The formed front shell of a robot's column ends in two horns that lie along the back of the screen housing, and this part fixes the left horn to it. From the housing's centre, with y up its back, the horn's outer skin meets the back at about x = 72, 85, 88 and 83 mm for y = −145, −30, 84 and 200 mm. The shell is 3 mm thick, and its inner face can be a millimetre or so out. M3 threads wait at (55, −130) and (55, 100). A steel mounting plate, 124 mm square and centred at y = −10, lies 1 mm off the same back. The joint only has to resist hands and knocks, indoors, and must let the shell settle 2 mm up or down. 200 a year.

The part has to follow a freeform wall on one side and lie flat on the other, at 200 a year. Printing it in PA12 powder gives the curve without a tool.

It is an angle: a base 2.5 mm thick on the housing's back, and an upstand of the same thickness along the horn, 10 mm high in all. It runs from y = −145 to 200, so the horn is held along its length and not at two points.

The upstand's face stays 5 mm under the outer skin. After the 3 mm wall, that leaves a 2 mm bed for a gap-filling adhesive, which takes up the shell's error.

Two tabs reach in to x = 48 for the screws. Between them the base's inner edge retreats to x = 74, clear of the steel plate's edge at 62. The screw slots are 4 mm wide with 4 mm of travel along y, which gives the 2 mm either way.

The part in CadQuery (millimetres):

```python
"""Left horn rail: an angle that lies on the back of the screen housing (the head) and follows the inside of one horn of the column's front.
x and y are the brief's. z = 0 is the housing's front and z = -45 its back, so the rail's seat is at -45 and its upstand reaches to -55."""

import math
import cadquery as cq


def pair(x, y):
    return [(x, y), (-x, y)]


def leaning(origin, degrees):
    """A plane turned about x."""
    return cq.Plane(origin, (1, 0, 0), (0, -math.sin(math.radians(degrees)), math.cos(math.radians(degrees))))


BOND = 2
SLOT_TRAVEL = 4  # of the screws in slots
WALL, FULLNESS = 3, 2.1
SKIN = [  # height, half width, front, widest line (on the column, the seam), rear
    (130, 236, -271, 4, 280), (150, 235, -271, 3, 276), (175, 230, -271, -4, 263), (200, 223, -270, -12, 245), (250, 205, -266, -33, 200),
    (300, 182, -259, -57, 145), (350, 156, -250, -85, 80), (400, 128, -240, -111, 18), (450, 104, -228, -128, -23), (500, 88, -215, -132, -47),
    (560, 80, -198, -124, -61), (640, 78, -172, -106, -68), (720, 79, -146, -87, -61), (800, 82, -128, -64, -40), (880, 86, -116, -33, -9),
    (960, 90, -100, 4, 29), (1040, 93, -80, 43, 68), (1120, 94, -50, 82, 107), (1200, 91, -15, 117, 142), (1260, 83, 20, 134, 158),
    (1310, 68, 50, 138, 158), (1350, 48, 75, 132, 147)]
HEAD_W = 360
HEAD_L = 686
HEAD_DEEP = 45
HEAD_LEAN = 29.5
HEAD = leaning((0, -31, 1101), 90 - HEAD_LEAN)
BACK_INNER_SCREWS = pair(55, -130) + pair(55, 100)
RAIL_T, RAIL_HIGH, RAIL_SLOT_W = 2.5, 10, 4  # the rails that hold the horns of the column's front to the head's back
RAIL_OUTLINE = [(48, -145), (48, -122), (64, -112), (74, -60), (74, 84), (48, 92), (48, 108), (74, 116), (70, 200), (100, 200), (100, -145)]


def sizes_at(z):
    """Half width, front, widest line and rear at a height, on smooth curves through the rows."""
    k = min(max(sum(row[0] <= z for row in SKIN) - 1, 0), len(SKIN) - 2)
    before, a, b, after = SKIN[max(k - 1, 0)], SKIN[k], SKIN[k + 1], SKIN[min(k + 2, len(SKIN) - 1)]
    step = b[0] - a[0]
    t = (z - a[0]) / step
    return [a[i] + t * t * (3 - 2 * t) * (b[i] - a[i]) + step * t * (1 - t) * ((1 - t) * (b[i] - before[i]) / (b[0] - before[0]) - t * (after[i] - a[i]) / (after[0] - a[0])) for i in range(1, 5)]


def oval(turn):
    c, s = math.cos(math.radians(turn)), math.sin(math.radians(turn))
    r = (abs(c) ** FULLNESS + abs(s) ** FULLNESS) ** (-1 / FULLNESS)
    return r * c, r * s


def skin_point(turn, z, inset=0):
    """The point of the skin at a height and an angle from +x, or the one that lies inset under it."""
    half, front, widest, rear = sizes_at(z)
    u, v = oval(turn)
    point = cq.Vector(half * u, widest + (rear - widest if v > 0 else widest - front) * v, z)
    if inset:
        along = skin_point(turn + 0.01, z) - skin_point(turn - 0.01, z)
        up = skin_point(turn, z + 1) - skin_point(turn, z - 1)
        point = point - along.cross(up).normalized() * inset
    return point


def point_on(plane, turn, inset=0):
    z = plane.origin.z
    while abs(off := ((point := skin_point(turn, z, inset)) - plane.origin).dot(plane.zDir)) > 1e-3:
        z -= 0.9 * off
    return point - plane.zDir * off


def column_body(side, inset=0):
    """The front (-1) or rear (1) half of the column, running on past its trimmed edges."""
    sections = []
    for z in range(370, 1351, 35):
        plane = cq.Plane.XY(origin=(0, 0, z))
        points = [point_on(plane, side * turn, inset) for turn in range(0, 181, 10)]
        past, flare = cq.Vector(0, -side * (12 + inset), 0), cq.Vector(2, 0, 0)
        skin = cq.Edge.makeSpline(points, parameters=list(range(19)))
        back = cq.Wire.makePolygon([points[-1], points[-1] + past - flare, points[0] + past + flare, points[0]])
        sections.append(cq.Wire.assembleEdges([skin, *back.Edges()]))
    return cq.Solid.makeLoft(sections)


def under_skin(inset):
    return cq.Workplane(obj=column_body(-1, WALL + BOND + inset).moved(cq.Location(HEAD).inverse))


inside = (
    cq.Workplane("XY", origin=(0, 0, -HEAD_DEEP - RAIL_T))
    .rect(HEAD_W, HEAD_L)
    .extrude(-RAIL_HIGH)
    .intersect(under_skin(RAIL_T))
)
slots = (
    cq.Workplane("XY", origin=(0, 0, -HEAD_DEEP))
    .pushPoints(BACK_INNER_SCREWS)
    .slot2D(SLOT_TRAVEL + RAIL_SLOT_W, RAIL_SLOT_W, 90)
    .extrude(-RAIL_HIGH)
)
rail = (
    cq.Workplane("XY", origin=(0, 0, -HEAD_DEEP))
    .polyline(RAIL_OUTLINE)
    .close()
    .extrude(-RAIL_HIGH)
    .cut(slots)
    .cut(inside)
    .intersect(under_skin(0))
)

result = rail
```
